Each landing leg of a cargo drone ends in a socket under the frame. The leg is an aluminium tube of 28.575 mm diameter that leans 22° from upright. The frame's underside is level there. The front and rear legs of a side are the two ends of one bent tube, and lean away from each other. Further down, each leg is clamped to a cross brace that runs to the other side.

Take the point where the leg's axis meets that underside as datum. The tube's end is cut square, 25 mm down the leg. Two M6 screws come down through the frame, 18.4 mm apart, on a level line square to the direction of lean; 11.7 mm of each stands out below. With the battery packs out, a long key reaches them from above. A 5.2 mm hole crosses the tube 54 mm down the leg, parallel to that same line.

A hard landing pushes up with 740 N and sideways with 500 N. When the aircraft is lifted, the leg must not drop out, and a bent leg has to be replaceable on site. Four an aircraft, 600 a year.

Landing loads push the tube into its socket, so a solid shoulder should take them and the cross bolt only keep the leg from falling out. The bore ends 25 mm down the axis, where the tube's square end lands.

The solid head above also gives room for two M6 threads, 14 mm deep and square to the mitred face, so the frame's screws pull straight.

The piece is round apart from that face. I turn it from 38 mm 6061-T6 bar, part it off, then mill the 22° mitre and two seats for the bolt; it is anodised. The bore is 0.24 mm wider than the tube, so the socket slides onto a new leg by hand, and it grips 45 mm of it, about one and a half diameters, against the sideways push. The wall is 4.6 mm. An M5 bolt crosses 16 mm above the mouth, its head and nut on flat seats 36 mm apart.

The two sockets of a tube point apart, so a bent leg comes off with both: open the tube's two brace clamps and undo the sockets' M6 screws. Then take out the cross bolts, slide the sockets onto the new tube one at a time, bolt them, screw them back to the frame and close the clamps again.

CAD program (CadQuery, mm):

```python
"""Leg socket. The origin is the datum under the frame; z runs up the leg, 22 degrees from upright, and y along the line of the two M6 screws."""

import math
import cadquery as cq

LEG_D = 28.575
SPLAY = 16
LEG_SCREW = 6.5
LEG_SOCKET_D, LEG_SOCKET_L, LEG_STOP, LEG_BOLT = 38, 70, 25, 54
LEAN = math.tan(math.radians(SPLAY))
LEG_ANGLE = math.degrees(math.atan(LEAN * math.sqrt(2)))
PITCH = {6: 1}


def both(values):
    return [sign * v for v in values for sign in (-1, 1)]


r, bore = LEG_SOCKET_D / 2, LEG_D / 2 + 0.12
lean = math.radians(LEG_ANGLE)
face = cq.Workplane(
    cq.Plane(
        origin=(0, 0, 0),
        xDir=(math.cos(lean), 0, -math.sin(lean)),
        normal=(math.sin(lean), 0, math.cos(lean)),
    )
)

socket = (
    cq.Workplane("XZ")
    .polyline([
        (0, 9),
        (r, 9),
        (r, 1 - LEG_SOCKET_L),
        (r - 1, -LEG_SOCKET_L),
        (bore + 0.6, -LEG_SOCKET_L),
        (bore, 0.6 - LEG_SOCKET_L),
        (bore, -LEG_STOP),
        (0, -LEG_STOP),
    ])
    .close()
    .revolve(360, (0, 0), (0, 1))
    .cut(face.rect(100, 100).extrude(20))
)

socket = (
    socket.copyWorkplane(face)
    .pushPoints([(0, y) for y in both([LEG_SCREW * math.sqrt(2)])])
    .cboreHole(6 - PITCH[6], 6, 14, depth=14 + 3 * PITCH[6])
)

leg_bolt = cq.Workplane("XZ", origin=(0, 0, -LEG_BOLT))
socket = socket.cut(leg_bolt.circle(5.2 / 2).extrude(r + 1, both=True))
for side in (-1, 1):
    socket = socket.cut(
        leg_bolt.workplane(offset=side * (r - 1)).circle(11 / 2).extrude(side * 2)
    )

result = socket
```
